The output face of an indoor robot joint closes its greased gear, passes 71 N m in a clamped stack, and leads a 9 mm cable bundle back through a fast motor shaft of 16 mm bore to the joint's rear, 99.5 mm behind the face's seat. Behind that seat (mm) lie a 63 gear ring with a 44 recess, 2.4 deep, for centring and a 1 mm O-ring, and M3 threads on a 56 circle every 30°; then a pressed seal sleeve (15 bore, from 2.2 to 6.4), a snap ring (14.4 groove, 81.2 to 82.4), an encoder collar behind it (15.02 bore, set screw at 86.7 and 90°) and a ball bearing with a sliding fit (15 bore, 94 to 98). Ahead, the robot's link has a 63 recess and uses the threads at 30° and 60° in each quarter; 1,000 a year.

Disc and tube are turned from one slug of 6061-T6. A separate tube would save bar, but would add a joint that has to hold grease and run true.

The tube has an 11 mm bore and a 14 mm outside, so it clears the motor shaft by 1 mm over most of its length. It rises only where something sits: 15.02 mm under the sleeve, a press, and 14.99 mm at the rear, where collar and bearing slide on. Ramps lead on to both lands. A flat takes the collar's set screw.

The disc is 5.5 mm thick and its 63 mm rim locates the link. Its 43.98 mm pilot is 2.2 mm long, so it stops 0.2 mm short of the recess floor and the disc seats first. The O-ring groove is 0.8 mm deep, which squeezes the cord by 20%.

The link leaves four threads free. Their screw heads sit in recesses 3.2 mm deep, below the link's face.

CAD program (CadQuery, mm):

```python
"""Flexspline cover.

The solid's z = 0 is the disc's seat, with +z toward the link and the tube on -z.
The stations from HOUSING_Z to BACK_Z count from a plane 35.5 behind that seat; subtracting DISC_Z brings them to it.
"""

import math
import cadquery as cq

CLEARANCE = {2: 2.2, 2.5: 2.9, 3: 3.4}
EDGE, LEAD_IN = 0.3, 0.5
PUSH = 0.01
SLIP = 0.02
PRESS_GRIP = 0.02
GROOVE_W = 1.3
GROOVE_DEPTH = 0.8
GROOVE_LAND = 0.1
BALL_W = 7
TAIL_BORE = 15
SNAP_GROOVE_W = 1.3
SNAP_T = 1.2
TUBE_GROOVE_D = 14.4
BRIM_T = 3.5
OUTPUT_D, OUTPUT_PCD, OUTPUT_HOLES, SPLINE_T = 63, 56, 12, 8.5
PILOT_D = 44
PILOT_L = 2.2
HOUSING_L = 23.5
DISC_T = 5.5
DISC_SCREWS = 4
DISC_SINK_D = 4.2
RECESS_W, RECESS_DEPTH, RECESS_R = 9, 3.2, 1.5
TUBE_D, TUBE_BORE, TUBE_MOUTH = 14, 11, 1
TUBE_REAR_LAND, TUBE_RAMP = 20, 1.5  # the ramps lead the rings on to each land
SEAL_SLEEVE_L = 4.2
FLAT_W, FLAT_DEPTH = 3, 0.5  # under the collar's set screw
CASING_L = 29
BOSS_DEPTH = 20
BOSS_MARGIN = 1.3
CARRIER_HUB_L = 5
CARRIER_STEP_L = 3.5
CARRIER_T = 3
CODE_T = 1.5
SENSOR_H = 0.9
READ_GAP = 0.5
COLLAR_SET_Z = -4.3
COLLAR_SET_ANGLE = 90
BOARD_T = 1.6
COVER_L = 35
HOUSING_Z = BRIM_T
SPLINE_Z = HOUSING_Z + HOUSING_L
DISC_Z = SPLINE_Z + SPLINE_T
SNAP_Z = -BOSS_DEPTH - BOSS_MARGIN - SNAP_T
REAR_BEARING_Z = SNAP_Z - BALL_W
CARRIER_L = CARRIER_HUB_L + CARRIER_STEP_L + CARRIER_T
CODE_Z = REAR_BEARING_Z - CARRIER_L
SEAT_Z = CODE_Z - CODE_T - READ_GAP - SENSOR_H - BOARD_T
COLLAR_Z = SEAT_Z - SENSOR_H - READ_GAP  # the encoder collar stops here, on the snap ring
COVER_Z = -CASING_L
BACK_Z = COVER_Z - COVER_L


def polar(radius, angle):
    return radius * math.cos(math.radians(angle)), radius * math.sin(math.radians(angle))


def spaced(count, start=0):
    return [start + k * 360 / count for k in range(count)]


def corners(side):
    """One side of a turned section as (diameter, z) points, with its chamfers worked out."""
    points = []
    for k, (d, z, *size) in enumerate(side):
        if not size:
            points.append((d, z))
            continue
        for next_d, next_z, *_ in (side[k - 1], side[k + 1]):
            share = size[0] / math.hypot((next_d - d) / 2, next_z - z)
            points.append((d + (next_d - d) * share, z + (next_z - z) * share))
    return points


def sides(outside, inside):
    """Outside and bore of a turned section, each from the rear face to the front face, with the chamfers at both faces."""
    return tuple(corners([other[0][:2], *side, other[-1][:2]])[1:-1] for side, other in ((outside, inside), (inside, outside)))


def turned(outside, inside):
    outer, inner = sides(outside, inside)
    points = [(d / 2, z) for d, z in outer + inner[::-1]]
    return cq.Workplane("XZ").polyline(points).close().revolve(360, (0, 0, 0), (0, 1, 0))


def band(inner_d, outer_d, z, width):
    """A plain ring or groove, from z forward."""
    return cq.Workplane("XY", origin=(0, 0, z)).circle(outer_d / 2).circle(inner_d / 2).extrude(width)


TUBE_END = BACK_Z - DISC_Z
TUBE_LAND_D, TUBE_SEAT_D, TUBE_FRONT_LAND = TAIL_BORE - PUSH, TAIL_BORE + PRESS_GRIP, PILOT_L + SEAL_SLEEVE_L
DISC_OUTSIDE = [(TUBE_D, TUBE_END), (TUBE_LAND_D, TUBE_END + TUBE_RAMP), (TUBE_LAND_D, TUBE_END + TUBE_REAR_LAND), (TUBE_D, TUBE_END + TUBE_REAR_LAND + TUBE_RAMP),
                (TUBE_D, -TUBE_FRONT_LAND - TUBE_RAMP), (TUBE_SEAT_D, -TUBE_FRONT_LAND), (TUBE_SEAT_D, -PILOT_L), (PILOT_D - SLIP, -PILOT_L, EDGE),
                (PILOT_D - SLIP, 0), (OUTPUT_D, 0, EDGE), (OUTPUT_D, DISC_T, EDGE)]
DISC_INSIDE = [(TUBE_BORE, TUBE_END, LEAD_IN), (TUBE_BORE, DISC_T, TUBE_MOUTH)]
TUBE_FLAT_Z, TUBE_GROOVE_Z = COLLAR_Z + COLLAR_SET_Z - DISC_Z, COLLAR_Z + SNAP_T - SNAP_GROOVE_W - DISC_Z
LINK_ANGLES = [a for a in spaced(OUTPUT_HOLES) if a not in spaced(DISC_SCREWS)]


def disc_recesses():
    """The four screw recesses, open to the rim with rounded corners."""
    top = cq.Workplane("XY", origin=(0, 0, DISC_T))
    face = (
        top.circle(OUTPUT_D / 2)
        .extrude(-RECESS_DEPTH)
        .polarArray(OUTPUT_PCD / 2 + RECESS_W / 2, 0, 360, DISC_SCREWS)
        .slot2D(2 * RECESS_W, RECESS_W)
        .cutThruAll()
        .edges("|Z")
        .filter(lambda e: math.hypot(e.Center().x, e.Center().y) > OUTPUT_D / 2 - EDGE)
        .fillet(RECESS_R)
    )
    return (
        cq.Workplane("XY", origin=(0, 0, DISC_T))
        .circle(OUTPUT_D / 2 + 1)
        .extrude(-RECESS_DEPTH)
        .cut(face)
    )


flat = (
    cq.Workplane("XY")
    .box(1, TAIL_BORE, FLAT_W, centered=(False, True, True))
    .translate((TAIL_BORE / 2 - FLAT_DEPTH, 0, TUBE_FLAT_Z))
    .rotate((0, 0, 0), (0, 0, 1), COLLAR_SET_ANGLE)
)

cover = (
    turned(DISC_OUTSIDE, DISC_INSIDE)
    .cut(band(PILOT_D - 2 * GROOVE_DEPTH, OUTPUT_D, -GROOVE_LAND - GROOVE_W, GROOVE_W))
    .cut(band(TUBE_GROOVE_D, OUTPUT_D, TUBE_GROOVE_Z, SNAP_GROOVE_W))
    .cut(disc_recesses())
    .faces(">Z")
    .workplane(origin=(0, 0, DISC_T))
    .polarArray(OUTPUT_PCD / 2, 0, 360, DISC_SCREWS)
    .hole(CLEARANCE[3])
    # the moving link is screwed on here: 8 M3 on a 56 circle, class 12.9, which reach 18 to 20 below the face (M3 x 25 through 5 to 7 of link)
    .faces(">Z")
    .workplane(origin=(0, 0, DISC_T))
    .pushPoints([polar(OUTPUT_PCD / 2, a) for a in LINK_ANGLES])
    .cskHole(CLEARANCE[3], DISC_SINK_D, 90)
    .cut(flat)
)

result = cover
```
